Needed: a cover for the electronics at the tail of a spraying drone, which also holds two satellite antennas up where they see the sky. Datum: floor under the aircraft's centre, x left, y aft, z up, in mm.

1. It stands on the rear cross beam, top face at z 627.7, with 4.2 mm tapping screws at (±104, 272).
2. Each antenna has an M10 stud and a 35 mm foot, at (±146, 222), and its foot must be at z 660.
3. The battery's connector, 84 x 19, comes up through the roof at (0, 245), top at z 641.
4. The battery's head passes over the roof at z 643, for x within ±90 and y up to 263.
5. Behind the beam a sealed circuit case reaches y 305, x ±129 and from z 631 down to z 552, with screw lugs that stand out up to 8 further, the upper ones to z 638.3. Its cables leave downward. A second case ahead of the beam, x ±89 and from y 230, carries the connector; its top and upper lugs are as high.
6. The arm hinges at the sides, ahead of y 270, stay free below z 630. Behind that, their latch levers come in to x ±167 at y 284.
7. Sun, rain and hosing; 20,000 a year.

I make this an ASA moulding with a 2.4 mm wall, since it spends its life in the sun.

The battery sets the roof: at z 641 it passes 2 mm under the battery's head. The antennas must stand higher than that, so each gets a hollow cone rising to z 660, out at the sides where the battery doesn't reach, with a 10.4 mm hole for its stud.

Underneath, at z 638.6, a flat roof would clear the eight upper lugs of the circuit cases by only 0.3 mm, and a roof this wide can warp by more. So the underside is hollowed by 0.7 mm over each lug, at x ±56 and ±80 ahead of the beam and at x ±40 and ±118 behind it, which gives 1 mm of room and leaves a wall of 1.7 mm there. The hollows have sloping sides, so that the wall thins without a sharp step.

Two pillars inside the roof come down to the beam, and the screws sit at the bottom of them. The roof therefore takes no bending when they are tightened.

The connector has an opening of 86 x 21 mm, about 1 mm clear all round, so the cover can be lowered over it.

The lower edge is stepped. Ahead of y 270 it ends at z 630 and leaves the hinges free. Behind the beam it drops to z 548, so that only the tips of the circuit case's lowest lugs show below it, and stays open underneath for the cables.

CAD program (CadQuery, mm):

```python
"""Tail cover."""

from math import acos, asin, atan2, cos, degrees, radians, sin, sqrt, tan
import cadquery as cq

MOTOR_X, MOTOR_Y = 1315 / 2, 1405 / 2
FRONT_Z, REAR_Z = 500, 582  # arm axes
MID_Z = (FRONT_Z + REAR_Z) / 2
WALL_R, RIB_R = 1.5, 0.8  # inside corners between walls, and the roots of ribs and bosses
ARM_REACH = 635  # from the middle of the socket to the motor
ARM_CANT = 5  # between tube and hinge plane: front arms fold downward, rear arms upward
SOCKET_MID, PIVOT_OFFSET = 40, 27
CROSS_Y = 272
CROSS_H = 50
BEAM_TOP_SCREWS = [(x, 0) for x in (-104, -70, 70, 104)]
SHELL_WALL = 2.4
PLUG_HALF = 42
TAIL_TOP, TAIL_HEM, RTK, RTK_SEAT = 641, 548, (146, 222), 660
TAIL_PLAN, TAIL_SILL = [(100, 203), (112, 186), (182, 186), (182, 246), (161, 290), (140, 322)], [(270, 630), (292, TAIL_HEM)]
PLUG_Y = 245
CASE_LUGS, LUG_WALL = [(56, 250.5), (80, 250.5), (40, 291), (118, 291)], 1.7  # upper lugs of the circuit cases, and the roof's wall over them
HINGE_LEAN = degrees(asin(sqrt(2) * sin(radians(ARM_CANT))))
ARM_BEARING = -degrees(atan2(cos(radians(HINGE_LEAN)), 1))
FIRST_PIVOT = (
    cq.Location((MOTOR_X - ARM_REACH / sqrt(2), ARM_REACH / sqrt(2) - MOTOR_Y, FRONT_Z), (1, 0, 0), -HINGE_LEAN)
    * cq.Location((0, 0, 0), (0, 0, 1), ARM_BEARING)
    * cq.Location((-SOCKET_MID, PIVOT_OFFSET, 0))
).toTuple()[0]
BEAM_SLOPE = degrees(atan2(MID_Z - FIRST_PIVOT[2], -FIRST_PIVOT[1]))


def beam_z(y):
    return MID_Z + y * tan(radians(BEAM_SLOPE))


def about_y(half):
    return half + [(-x, y) for x, y in half[::-1]]


def corners_of(points, z=0):
    """Each corner with the unit ways to its two neighbours."""
    spots = [cq.Vector(x, y, z) for x, y in points]
    return [(b, (a - b).normalized(), (c - b).normalized()) for a, b, c in zip(spots[-1:] + spots, spots, spots[1:] + spots[:1])]


def inset(points, by):
    """The counterclockwise outline moved inward."""
    moved = [b + (u + v) * (by / v.cross(u).z) for b, u, v in corners_of(points)]
    return [(m.x, m.y) for m in moved]


def outline(points, r, z):
    """The edges of a polygon with corners of radius r."""
    turns = []
    for b, u, v in corners_of(points, z):
        half = acos(u.dot(v)) / 2
        turns.append((b + u * (r / tan(half)), b + (u + v).normalized() * (r / sin(half) - r), b + v * (r / tan(half))))
    edges = []
    for here, following in zip(turns, turns[1:] + turns[:1]):
        edges.append(cq.Edge.makeThreePointArc(*here))
        edges.append(cq.Edge.makeLine(here[-1], following[0]))
    return edges


def side_between(a, b):
    if a.geomType() == "LINE":
        corners = [a.startPoint(), a.endPoint(), b.endPoint(), b.startPoint()]
        return cq.Face.makeFromWires(cq.Wire.makePolygon(corners, close=True))
    return cq.Face.makeRuledSurface(a, b)


def blend(levels, r):
    """A ruled loft through (height, outline) levels."""
    rims = [outline(points, r, z) for z, points in levels]
    faces = [cq.Face.makeFromWires(cq.Wire.assembleEdges(rim)) for rim in (rims[0], rims[-1])]
    faces += [side_between(a, b) for low, high in zip(rims, rims[1:]) for a, b in zip(low, high)]
    return cq.Workplane(obj=cq.Solid.makeSolid(cq.Shell.makeShell(faces)))


def at_spots(body, spots):
    return cq.Workplane().pushPoints(spots).eachpoint(lambda loc: body.val().moved(loc))


def cone(r0, r1, z0, z1):
    return cq.Workplane(obj=cq.Solid.makeCone(r0, r1, z1 - z0, pnt=cq.Vector(0, 0, z0)))


def peg(spots, d, z0, z1, draft):
    """Round pegs that narrow by their draft."""
    return at_spots(cone(d / 2, d / 2 - (z1 - z0) * tan(radians(draft)), z0, z1), spots)


TAIL_SCREWS = [(x, CROSS_Y) for x, _ in BEAM_TOP_SCREWS[::3]]
TAIL_SEAT = beam_z(CROSS_Y) + CROSS_H / 2


def tail_body(wall):
    plan = about_y(TAIL_PLAN)
    body = blend([(TAIL_HEM - 5, inset(plan, wall)), (TAIL_TOP - 2 - wall / 2, inset(plan, wall + 2.5)), (TAIL_TOP - wall, inset(plan, wall / 2 + 4.5))], 8)
    boss = cone(28 - wall, 19.5 - wall * 0.7, TAIL_TOP - 6, RTK_SEAT - wall)
    if wall:
        boss = boss.edges(">Z").fillet(wall / 2)
    body = body.union(at_spots(boss, about_y([RTK])))
    # the roots of the bosses are the widest circles
    return body.edges(cq.selectors.RadiusNthSelector(-1)).fillet(WALL_R + wall)


cover = tail_body(0).cut(tail_body(SHELL_WALL))
cover = cover.cut(
    cq.Workplane("YZ")
    .polyline([(150, 500), (150, TAIL_SILL[0][1]), *TAIL_SILL, (350, TAIL_HEM), (350, 500)])
    .close()
    .extrude(200, both=True)
)

# screw pegs, rounded where they meet the roof
roof = TAIL_TOP - SHELL_WALL
cover = cover.union(peg(TAIL_SCREWS, 13, TAIL_SEAT, TAIL_TOP - 1, -1.5))
cover = cover.edges(cq.selectors.BoxSelector((-112, CROSS_Y - 8, roof - 0.5), (112, CROSS_Y + 8, roof + 0.5))).fillet(RIB_R)

cover = cover.cut(peg(TAIL_SCREWS, 8.8, TAIL_SEAT + 3, TAIL_TOP, -1.5))
cover = cover.cut(cq.Workplane(origin=(0, 0, RTK_SEAT - 3)).pushPoints(about_y([RTK])).circle(10.4 / 2).extrude(3))
cover = cover.cut(cq.Workplane(origin=(0, 0, TAIL_SEAT)).pushPoints(TAIL_SCREWS).circle(4.6 / 2).extrude(3))
cover = cover.cut(
    cq.Workplane(origin=(0, PLUG_Y, TAIL_TOP - 3))
    .rect(2 * PLUG_HALF + 2, 21)
    .extrude(3)
    .edges("|Z")
    .fillet(2)
)

# hollows with sloping sides, so that a warped roof clears the lugs
lug = [(-6, -14), (6, -14), (6, 14), (-6, 14)]
hollow = blend([(TAIL_TOP - 3, lug), (TAIL_TOP - LUG_WALL, inset(lug, 3 - LUG_WALL))], 2)
cover = cover.cut(at_spots(hollow, about_y(CASE_LUGS)))

result = cover
```
